A box beam in a barge platform grows deeper away from the seat that it carries, and this is part of its sloping lower flange. From the seat's centre outward it runs from 1,250 to 6,700 mm, and over that length its upper face falls from 3,750 to 3,050 above the barge. Webs 50 thick stand on it, with outer faces 560 from the beam's centre line. The upper flange has 120,000 mm², with its top at 5,000. In an accident the beam bends with 65 MN m at 3,750 from the centre. Both ends butt against flanges on upright joints. Eight a year; salt spray.

The worst place is where the beam is still shallow but already heavily bent. There the flanges are about 1.57 m apart. With 100 mm of thickness on a full width of 1,200, 65 MN m gives about 310 MPa at the underside. S355 of this thickness yields at 315, so the flange stays elastic, but with less than 2% in hand. Half the thickness would go to about 470, beyond the yield of S355.

The saw takes flats up to 1,000 wide, so the flange is made as two strips of 600 side by side, welded along the beam's centre line, where no web stands. Each strip is a single 5,495 mm length, without a butt joint across the tension. It slopes by 7.3°, and both ends are mitred by that angle so that they stand upright at the joints. It is painted after welding.

The model, in FreeCAD:

```python
"""Front belly flange, one strip of the two. The origin is in the middle of its inner end; X runs outward along the slope, Y is the thickness, upper face at +Y, and Z the width."""

import math
import FreeCAD as App
import Part
from FreeCAD import Vector


def sin(degrees):
    return math.sin(math.radians(degrees))


def cos(degrees):
    return math.cos(math.radians(degrees))


def slope(rise, run):
    return math.degrees(math.atan2(rise, run))


CYLINDER_X = 7100
V_ANGLE = 30  # side beams against the centre line
VERTEX = 230  # the beams' centre lines meet this far inside a rear cylinder
VERTEX_X = CYLINDER_X - VERTEX * cos(V_ANGLE)
FRAME_Z = 5000
BEAM_W = 1200
WEB_H = 1200
FLANGE_T = 50
WEB_TOP = FRAME_Z - FLANGE_T
WEB_BOTTOM = WEB_TOP - WEB_H
JOINT = 3200
BEAM_END = VERTEX_X / sin(V_ANGLE) - JOINT
BELLY, BELLY_FROM, BELLY_TO, BELLY_TIP = 700, 6700, 8000, 10
CROSS_APOTHEM = 1250
NECK_FLANGE_T = 100
NECK_L = BELLY_FROM - CROSS_APOTHEM


def flat(w, h, length, start=0, end=0):
    y = w / 2
    start_x = y * sin(start) / cos(start)
    end_x = y * sin(end) / cos(end)
    outline = Part.makePolygon([
        Vector(-start_x, -y, -h / 2),
        Vector(length - end_x, -y, -h / 2),
        Vector(length + end_x, y, -h / 2),
        Vector(start_x, y, -h / 2),
        Vector(-start_x, -y, -h / 2),
    ])
    return Part.Face(outline).extrude(Vector(0, 0, h))


def belly(at):
    """Height of a side beam's lower web edge at a distance from the seat's centre."""
    depth = min(BELLY, BELLY * (at - CROSS_APOTHEM) / NECK_L, BELLY_TIP + (BELLY - BELLY_TIP) * (BEAM_END - at) / (BEAM_END - BELLY_TO))
    return WEB_BOTTOM - depth


def belly_flange(start, end, thickness=FLANGE_T):
    rise = belly(end) - belly(start)
    angle = slope(rise, end - start)
    return flat(thickness, BEAM_W / 2, math.hypot(end - start, rise), angle, angle)


def make_front_belly_flange():
    return belly_flange(CROSS_APOTHEM, BELLY_FROM, NECK_FLANGE_T)


result = make_front_belly_flange()
Part.show(result)
```
